Three of these hold the plastic torso shells of a robot to its central mast. The datum is the level of the shells' screws (z), on the robot's centre line (x) and the shells' seam plane (y).

- Mast: 25 mm wide, front face at y = -17.5. M4 bolts at z = ±8; 3 mm locating pins at z = -42 and +16.
- Shells: inside faces at x = ±145.8. M4 screws come in from each side at y = ±7, z = 0, and need threads. The screws may draw the shells in by 0.5 mm a side.
- The ends may stray 0.5 mm in height.
- One of the three carries a connector, by M3 threads at x = 66 and 94, z = 0.
- An equipment plate starts at z = +25 over one bracket. Under another it starts at -20, with a notch 24 mm wide down to -51.
- Worst load: the robot lifted by its shells, 45 N up at each end.
- 15 a year.

Sheet suits a part that is a wide web with a tab at each end. It is laser cut from 1.5 mm aluminium and bent twice. The web is 30 mm high and lies on the mast's front. The tabs' outer faces stand at x = ±145.3, which leaves the 0.5 mm that the screws draw in. Each tab has two 5.4 mm holes for pressed-in M4 nuts.

Bolts alone would let the long arms tilt within their clearance. A spine, 20 mm wide and 70 mm high, therefore reaches both pins, 58 mm apart. With 3.2 mm holes the ends can move 0.2 / 58 x 145 = 0.5 mm. The spine fits the plate's notch.

Lifting puts 45 N x 135 mm on the web beside the spine: 27 MPa in bending. The load also acts 18 mm behind the web, which adds about 36 MPa of shear from twist. Both are low for 5052-H32.

All three have the connector's holes, so they stay one part.

The part in CadQuery (millimetres):

```python
"""Cross bracket."""

import cadquery as cq

WALL = 2.2
BODY_W = 296
CORNER_R = 3.5  # of the spine
LINK_PITCH = 14
CLEAR = {2: 2.2, 2.2: 2.5, 2.5: 2.9, 2.9: 3.3, 3: 3.4, 3.5: 4, 4: 4.5, 5: 5.5}
CLINCH = {3: (4.2, 6.3, 1.5), 4: (5.4, 7.9, 2)}  # hole, body, height
SHEET = 1.5
FRAME_PLAY, TAB_Y = 0.5, 16  # the screws draw each shell's side in by this much on to its tabs
FRAME_X = BODY_W / 2 - WALL - FRAME_PLAY
INLINE = (20, 11, 20)
SHELL_SOCKET_X = 80
MAST = 25
MAST_Y = -5
MAST_FRONT = MAST_Y - MAST / 2
BRACKET_H, BRACKET_BOLTS = 30, 16
BRACKET_PINS, BRACKET_PIN, BRACKET_SPINE = (-42, 16), (3, 6), 20  # two pins clock each bracket within 0.5 at its ends
EAR = 8


def pair(pitch, at=0):
    return at - pitch / 2, at + pitch / 2


def circles(plane, d, points):
    """A sketch of equal holes."""
    return cq.Workplane(plane).pushPoints(points).circle(d / 2)


def block(half, front, height, radius):
    """A block from y = front to the tabs' ends, with its two front corners rounded."""
    return (
        cq.Workplane("XY", origin=(0, front, 0))
        .box(2 * half, TAB_Y - front, height, centered=(True, False, True))
        .edges("|Z and <Y")
        .fillet(radius)
    )


INLINE_SCREWS = INLINE[0] + EAR


def cross_member(half, back, height):
    """The sheet that spans the shells, with its web's rear face at y = back and a tab at each seam."""
    outside = block(half, back - SHEET, height, 2 * SHEET)
    return outside.cut(block(half - SHEET, back, height, SHEET))


spine = (
    cq.Workplane("XZ", origin=(0, MAST_FRONT, 0))
    .center(0, sum(BRACKET_PINS) / 2)
    .rect(BRACKET_SPINE, BRACKET_PINS[1] - BRACKET_PINS[0] + 12)
    .extrude(SHEET)
    .edges("|Y")
    .fillet(CORNER_R)
)

bracket = (
    cross_member(FRAME_X, MAST_FRONT, BRACKET_H)
    .union(spine)
    .cut(circles("XZ", BRACKET_PIN[0] + 0.2, [(0, z) for z in BRACKET_PINS]).extrude(MAST))
    .cut(circles("YZ", CLINCH[4][0], [(y, 0) for y in pair(LINK_PITCH)]).extrude(BODY_W, both=True))
    .cut(circles("XZ", CLEAR[4], [(0, z) for z in pair(BRACKET_BOLTS)]).extrude(MAST))
    .cut(circles("XZ", CLINCH[3][0], [(x, 0) for x in pair(INLINE_SCREWS, SHELL_SOCKET_X)]).extrude(MAST))  # the middle one carries the shell's socket
)

result = bracket
```
